A small cargo drone needs a carrier for its flight controller, a 35 g box of 44 × 84.8 × 12.4 mm that must sit on soft pads, 12 × 12 × 3 mm, centred 15 mm to each side and 35 mm fore and aft of the middle. The carrier fastens to four M3 threaded posts that stand 10 mm tall on a live power board, on a 30.5 mm square about the same centre, and the hub's ceiling lies 20.4 mm above the post tops, with carrier, pads and controller all in between, and two battery straps 1.2 mm thick crossing just under that ceiling. Hard landings reach 3 g, the hub is open to dry outdoor air, and 300 are needed a year.

The load is tiny: 35 g at 3 g is 1 N. Height matters more. Pads and controller take 15.4 mm of the 20.4 mm, so a 1.5 mm plate leaves 3.5 mm under the ceiling, and 2.3 mm under the straps, for the controller to move on its pads.

I rout it from phenolic laminate sheet, which is flat, light and does not conduct above live electronics. At 48 × 88 mm it stands about 2 mm outside the controller all round.

Four 3.2 mm holes take the post screws. Button heads, 1.65 mm high, stay below the 3 mm pads, so the controller never touches them. A 64 × 16 mm slot down the middle saves about 2 g. Its round ends stay over 2 mm clear of the pads, which keep their full glued area, and its straight sides leave more than 5 mm of laminate beside each screw hole.

The part in FreeCAD (millimetres):

```python
"""Controller tray."""

import FreeCAD as App
import Part
from FreeCAD import Vector

SIDES = (1, -1)
M3_CLEAR = 3.2
BOARD_PITCH = 30.5
BOARD_HOLES = [(sx * BOARD_PITCH / 2, sy * BOARD_PITCH / 2) for sx in SIDES for sy in SIDES]
TRAY_W = 48
TRAY_L = 88
TRAY_T = 1.5


def slot_face(length, width):
    r = width / 2
    y = length / 2 - r
    edges = [
        Part.LineSegment(Vector(r, -y, 0), Vector(r, y, 0)).toShape(),
        Part.Arc(Vector(r, y, 0), Vector(0, y + r, 0), Vector(-r, y, 0)).toShape(),
        Part.LineSegment(Vector(-r, y, 0), Vector(-r, -y, 0)).toShape(),
        Part.Arc(Vector(-r, -y, 0), Vector(0, -y - r, 0), Vector(r, -y, 0)).toShape(),
    ]
    return Part.Face(Part.Wire(edges))


def make_controller_tray():
    tray = Part.makeBox(TRAY_W, TRAY_L, TRAY_T, Vector(-TRAY_W / 2, -TRAY_L / 2, 0))
    corners = [e for e in tray.Edges if e.BoundBox.ZLength > TRAY_T / 2]
    tray = tray.makeFillet(4, corners)
    cutters = [Part.makeCylinder(M3_CLEAR / 2, TRAY_T + 2, Vector(x, y, -1)) for x, y in BOARD_HOLES]
    slot = slot_face(64, 16).translated(Vector(0, 0, -1))
    cutters.append(slot.extrude(Vector(0, 0, TRAY_T + 2)))
    return tray.cut(cutters)


result = make_controller_tray()
Part.show(result)
```
